- Handhold sunk in the side of a carrier, 31 kg laden. Two people lift it, each by one cup.
- Load: 155 N upward from the fingers.
- Datum: centre of the opening, on the wall's outside.
- Wall: ABS, 2.7 mm thick, leaning inward by 3.3° towards the top. The opening is 108.6 wide and 38.6 high, with corners of 6.3 radius.
- The handhold goes in from behind and ends flush with the wall, with no fastener showing.
- Free depth behind the outside face: 35 mm.
- It is in plain view, and must match the painted wall.
- Quantity: four per carrier, 120 a year.

Fingers pull upward, so the pocket's roof does the work. It runs straight back from the mouth while the bottom slopes up to it. The mouth is about 104 × 34, and the floor, 26 mm deep, is 94 × 20.

The cup is sintered in PA12 and painted. This shape needs no tool, and 120 a year wouldn't repay one.

The roof is 1.2 mm thick near the mouth and 1.5 at the floor. With 155 N spread over 94 × 26 mm and a span of 26 mm, its middle sees about 19 MPa; the material holds over 40.

A nose of 108 × 38 fills the opening with 0.3 mm of gap. The flange behind it is 116 × 46 and 1.5 mm thick. It overlaps the wall by about 1,100 mm², so the bond carries 0.14 MPa in shear. Nose and flange lean with the wall.

The model, in CadQuery:

```python
"""Hand cup."""

import cadquery as cq

SKIRT_Z, RIM_Z = 225, 485
SKIRT, RIM = (325, 216, 60), (310, 172, 36)  # half across the flats, half a long side, corner radius
SHELL_WALL = 2.7
DUCT_WALL = 2
LINER_FLANGE = 4
BOND = 0.1
GRIP_SIZE = (104, 34)
GRIP_R = 4
GRIP_DEPTH = 26
WALL_LEAN = (SKIRT[0] - RIM[0]) / (RIM_Z - SKIRT_Z)  # as a slope


def rounded_rect(width, height, radius):
    return cq.Sketch().rect(width, height).vertices().fillet(radius)


def grip_outline(grow=0):
    return rounded_rect(GRIP_SIZE[0] + 2 * grow, GRIP_SIZE[1] + 2 * grow, GRIP_R + grow)


def wall_layer(front, back):
    """In the cup's frame, with y up and z out of the wall, the layer between two depths behind the leaning wall's outside."""
    y = 40
    rise = y * WALL_LEAN
    return (
        cq.Workplane("YZ")
        .polyline([(-y, rise - front), (y, -rise - front), (y, -rise - back), (-y, rise - back)])
        .close()
        .extrude(80, both=True)
    )


def wall_slab(outline, front, back):
    return cq.Workplane("XY").placeSketch(outline).extrude(20, both=True).intersect(wall_layer(front, back))


def floor(grow):
    outline = rounded_rect(GRIP_SIZE[0] - 10 + 2 * grow, GRIP_SIZE[1] - 14 + 2 * grow, GRIP_R + grow)
    return outline.moved(cq.Location(cq.Vector(0, 7, -GRIP_DEPTH - grow)))


seat = SHELL_WALL + BOND
outer, inner = floor(1.5), floor(0)
mouth = grip_outline(0.4).moved(cq.Location(cq.Vector(0, 0, 2)))
hollow = cq.Workplane("XY").placeSketch(mouth, inner).loft(ruled=True)

cup = (
    cq.Workplane("XY")
    .placeSketch(grip_outline(1.5), outer)
    .loft(ruled=True)
    .intersect(wall_layer(seat, 2 * GRIP_DEPTH))
    .union(wall_slab(grip_outline(DUCT_WALL + LINER_FLANGE), seat, seat + 1.5))
    .union(wall_slab(grip_outline(DUCT_WALL), 0, seat + 1))
    .cut(hollow)
)

result = cup
```
